24,000 a year: a small end plate that stops loose bearing balls from leaving a sliding foot.

The foot's end face is 10 mm wide and 6.5 high. Measured from its lower edge and its middle, M2 threads sit at height 2.9, 2.35 either side. The 2.5 mm balls run at height 1.85, 5.55 either side, half in the foot and half in a fixed channel. The channel's walls stand 6.1 mm from the middle, with grooves of 1.3 mm radius around the ball line, and its floor is 0.7 mm below the foot. The plate travels along this channel and must not touch it.

Two such feet face each other and close to 2.1 mm apart, with a plate on each. The M2 screws have 3 mm countersunk heads. The balls only nudge the plate. It works in grease, indoors.

Two plates share a 2.1 mm gap, so each is 0.8 mm thick and 0.5 mm stays free between them. The screw heads must not use that up: 90° countersinks, 3.2 mm across and 0.5 deep, sink them flush.

The foot itself ends 0.55 mm short of the ball's centre, so a plain rectangle would hold little of the ball. I add an ear on each side that reaches about 6.35 mm from the middle, 0.8 past the ball's centre. Its 0.8 mm corner radius follows the groove and leaves about 0.35 mm at the tightest place, so the ear passes along the channel freely.

The rest stays inside the foot's outline, 9.8 mm wide and 6 high. A flat part with two holes at 24,000 a year suits a progressive die, which pierces, countersinks and blanks it from 304 strip. Stainless needs no plating, which could flake into the raceways.

CAD program (CadQuery, mm):

```python
"""Stop plate."""

import cadquery as cq

RACE_X = 7.35
FOOT_X = 5.5
PLATE_T, PLATE_H, PLATE_W, PLATE_R = 0.8, 6, 9.8, 0.4
PLATE_HEEL, EAR_Z, EAR_R, EAR_ROOT = 4.7, 6.7, 0.8, 3.7
PLATE_HOLE_X = 2.9
PLATE_HOLE_Z = 2.35
PLATE_SINK_D = 3.2
PLATE_HOLE_D = 2.2


def plate_corners():
    """The stop plate's outline as (x, y, corner radius), with x up from the foot's lower edge and y from its middle; its ears reach into the channel's grooves."""
    half = [(0, PLATE_HEEL, PLATE_R), (RACE_X - FOOT_X, EAR_Z, EAR_R), (EAR_ROOT, PLATE_W / 2, PLATE_R), (PLATE_H, PLATE_W / 2, PLATE_R)]
    return [(x, -y, r) for x, y, r in half] + half[::-1]


plate = cq.Workplane("XY").polyline([corner[:2] for corner in plate_corners()]).close().extrude(PLATE_T)
for x, y, r in plate_corners():
    plate = plate.edges(cq.selectors.NearestToPointSelector((x, y, PLATE_T / 2))).fillet(r)

result = (
    plate.faces(">Z")
    .workplane(origin=(0, 0, PLATE_T))
    .pushPoints([(PLATE_HOLE_X, y) for y in (PLATE_HOLE_Z, -PLATE_HOLE_Z)])
    .cskHole(PLATE_HOLE_D, PLATE_SINK_D, 90)
)
```
